We need a handle for a gas grill's lid. The same piece, turned over, also sits on the bowl. Datums: the joint between lid and bowl, the grill's middle, and the front faces of two heat-resistant supports.

- Supports: 127 mm to either side, 35 mm wide, from 1 to 31 mm above the joint. A stainless M5 screw with a 9.5 mm head on a 10 mm wave washer comes through each, 14 mm above the joint. It is threaded into a casting that starts 12 mm behind the face and reaches about 210 °C.
- The lid's front is 1 mm behind the support faces. Gloved fingers need 45 mm.
- A latch, 53.4 mm wide, clips round a 16 mm bar that belongs to the handle. The bar's axis is 72 mm forward and 11.5 mm above the joint. The latch swings 90° and needs an end stop each way.

The lid weighs about 3 kg. Outdoors; 60,000 a year.

Heat comes in through the screws, so they decide the shape. The handle is a moulded shell in glass-filled nylon with 2.5 mm walls, good to about 140 °C. If the screw heads clamped it at the supports, it would sit close to the hot casting. I put their seats on ribbed posts inside the legs, 17.9 mm further forward, which leaves about 30 mm of free shank. The clamped nylon should then stay near 115 °C, to be measured. Notches keep the legs' end walls off the screws.

The grip bows forward and leaves about 55 mm for the fingers. It starts 1.2 mm above the joint, so two handles face each other with a 2.4 mm gap.

In the middle it narrows to a 16 mm round neck, 54 mm long, for the latch. The neck is cored from below, and three ribs in it end in 2.6 mm lugs, which stop the latch both ways.

Turned over on the bowl, the shell is a trough. Without drains, rain would stand about 8.5 mm deep in its legs before it ran out at the screw holes, and 10 mm deep in the neck's four pockets, which would have no way out. So each leg has three 4 mm drain holes through its closed face, close to the end wall: one between the post's ribs and one on either side of the post. Each pocket of the neck has one 4 mm hole through the middle of its closed side; the latch is wide enough to slide across them. Hooked under the bowl's handle, the latch covers that neck's holes, so they drain freely only once it is swung up. On the closed lid the holes face up, and rain that comes through the legs falls into the lower handle and drains there.

The model, in FreeCAD:

```python
"""Handle, as it sits on the lid.

X = 0 is the grill's middle and Z = 0 the joint. The front is toward -Y, and the supports' front faces are at Y = -205.
"""

from math import atan, cos, degrees, radians, tan

import FreeCAD as App
import Part
from FreeCAD import Vector

UP = Vector(0, 0, 1)
RIGHT = Vector(1, 0, 0)
WALL = 2.5
PAD_X = 127
PAD_SCREW_Z = 14
HANDLE_Y = -205
HANDLE_GAP = 1.2
HANDLE_POST, POST_HALF, POST_RIB = 15, 6, 1.6  # the screws seat on posts in the handle's legs, away from the castings' heat
HANDLE = [(0, -295, 600), (116, -277, 9), (141, -228, 40), (145, HANDLE_Y, 5), (111, HANDLE_Y, 5), (99, -252, 12), (0, -264, 600)]
NECK_HALF, NECK_Y, NECK_Z, NECK_R, NECK_LUG = 27, -277, 11.5, 8, 2.6
DRAIN_D, DRAIN_Y = 4, -212  # turned over on the bowl, the shell would hold rain


def outline(corners, z, inset=0):
    """A polygon (x, y, corner radius) at height z, moved inward by inset."""
    points = [Vector(c[0], c[1], z) for c in corners]
    sense = 1 if sum(a.cross(b).z for a, b in zip(points, points[1:] + points[:1])) > 0 else -1
    turns = []
    for corner, before, point, after in zip(corners, points[-1:] + points, points, points[1:] + points[:1]):
        into, out = (point - before).normalize(), (after - point).normalize()
        point = point + UP.cross(into + out) * (sense * inset / (1 + into.dot(out)))
        turn = [point]
        if len(corner) > 2 and corner[2]:
            radius = max(corner[2] - inset * (1 if into.cross(out).z * sense > 0 else -1), 0.4)
            half = into.getAngle(out) / 2
            crown = point + (out - into).normalize() * (radius / cos(half) - radius)
            turn = [point - into * (radius * tan(half)), crown, point + out * (radius * tan(half))]
        turns.append(turn)
    edges = []
    for turn, following in zip(turns, turns[1:] + turns[:1]):
        if len(turn) > 1:
            edges.append(Part.Arc(*turn).toShape())
        edges.append(Part.LineSegment(turn[-1], following[0]).toShape())
    return Part.Wire(edges)


def whole(half):
    """A half outline with its mirror image in x."""
    return half + [(-x, y, radius) for x, y, radius in reversed(half) if x]


def oblong(x0, x1, y0, y1, radius=0):
    return [(x0, y0, radius), (x1, y0, radius), (x1, y1, radius), (x0, y1, radius)]


def prism(corners, start, end, draft=0, inset=0):
    """An outline extruded from start to end; draft narrows it on the way."""
    first = outline(corners, start, inset)
    if not draft:
        return Part.Face(first).extrude(UP * (end - start))
    last = outline(corners, end, inset + abs(end - start) * tan(radians(draft)))
    return Part.makeLoft([first, last], True, True)


def pin(d, start, end, draft=0):
    """A round of diameter d at start; draft narrows it toward end."""
    way = end - start
    if not draft:
        return Part.makeCylinder(d / 2, way.Length, start, way)
    return Part.makeCone(d / 2, d / 2 - way.Length * tan(radians(draft)), way.Length, start, way)


def handle_body(inset):
    above = Part.makeBox(400, 400, 50, Vector(-200, -200, 0))
    above.Placement = App.Placement(Vector(0, HANDLE_Y, 31 - inset), App.Rotation(RIGHT, degrees(atan(0.14))))
    body = prism(whole(HANDLE), HANDLE_GAP - inset, 35, 1, inset - inset * tan(radians(1)))
    body = body.cut(above)
    if not inset:
        top = max(body.Faces, key=lambda face: face.CenterOfMass.z)
        body = body.makeFillet(3.5, top.Edges)
    return body.cut(prism(oblong(-NECK_HALF, NECK_HALF, -300, -250), -5, 35, -1, -inset))


def neck_room():
    """Under the middle of the handle's neck."""
    return prism(oblong(-NECK_HALF - 0.4, NECK_HALF + 0.4, NECK_Y - NECK_R - 0.5, NECK_Y + NECK_R + 0.5), NECK_Z, 0, -1)


def handle_neck():
    """A round bar for the latch, cored from below; three ribs end in lugs that stop the latch."""
    rod = pin(2 * NECK_R, Vector(-NECK_HALF - 2, 0, 0), Vector(NECK_HALF + 2, 0, 0))
    core, drop = NECK_R - WALL, NECK_Z - HANDLE_GAP - 0.3
    section = [(-core - 0.2, -10), (core + 0.2, -10), (core, core, core - 0.1), (-core, core, core - 0.1)]
    # the section's x and y turn to Y and Z, its length to X
    pockets = prism(section, -40, 40).rotated(Vector(0, 0, 0), Vector(1, 1, 1), 120)
    pockets = pockets.fuse(prism(oblong(-40, 40, -10, 10), -10, -4.5))
    for x in (-18, 0, 18):
        pockets = pockets.cut(prism(oblong(x - 1.1, x + 1.1, -10, 10), NECK_R, -NECK_R - 1, 0.5))
    neck = rod.cut(pockets)
    for x in (-18, 0, 18):
        neck = neck.fuse(prism(oblong(x - 0.9, x + 0.9, -NECK_LUG / 2, NECK_LUG / 2), 1 - NECK_R, -drop, 0.5))
    for x in (-23, -9, 9, 23):  # a drain for each pocket between the ribs
        neck = neck.cut(pin(DRAIN_D, Vector(x, 0, 4), Vector(x, 0, NECK_R + 1), 0.5))
    return neck.translated(Vector(0, NECK_Y, NECK_Z))


HANDLE_SEAT = HANDLE_Y - WALL - HANDLE_POST


def handle_screw_pin(x):
    head = pin(10.5, Vector(x, HANDLE_SEAT - 0.4, PAD_SCREW_Z), Vector(x, -300, PAD_SCREW_Z), -0.6)
    return head.fuse(pin(5.5, Vector(x, HANDLE_SEAT + WALL + 1, PAD_SCREW_Z), Vector(x, HANDLE_SEAT - 1, PAD_SCREW_Z)))


def handle_post(x):
    """A seat for the screw's head on two ribs, cored from below."""
    post = prism(oblong(x - POST_HALF, x + POST_HALF, HANDLE_SEAT - 0.6, HANDLE_Y - 1.5, 1), 7, 31, -0.5)
    room = prism(oblong(x - POST_HALF + POST_RIB, x + POST_HALF - POST_RIB, HANDLE_SEAT + WALL, HANDLE_Y, 1), 7, 31, 0.5)
    return post.cut(room).common(handle_body(WALL / 2))


def handle_notch(x):
    """It keeps the leg's end wall off the hot screw."""
    return prism(oblong(x - 4.5, x + 4.5, HANDLE_Y - WALL - 2, HANDLE_Y + 3), 0, PAD_SCREW_Z + 5, 3)


def leg_drains(x):
    """Holes through the leg's closed face: between the post's ribs and on either side of the post."""
    return [pin(DRAIN_D, Vector(x + step, DRAIN_Y, 25), Vector(x + step, DRAIN_Y, 32), 0.5) for step in (-10, 0, 10)]


def handle_shell():
    shell = handle_body(0).cut(handle_body(WALL)).cut(neck_room())
    for x in (-PAD_X, PAD_X):
        shell = shell.cut(handle_notch(x))
    shell = shell.fuse(handle_neck())
    for x in (-PAD_X, PAD_X):
        shell = shell.fuse(handle_post(x))
    return shell


handle = handle_shell()
for x in (-PAD_X, PAD_X):
    handle = handle.cut(handle_screw_pin(x))
    for drain in leg_drains(x):
        handle = handle.cut(drain)

result = handle
Part.show(result)
```
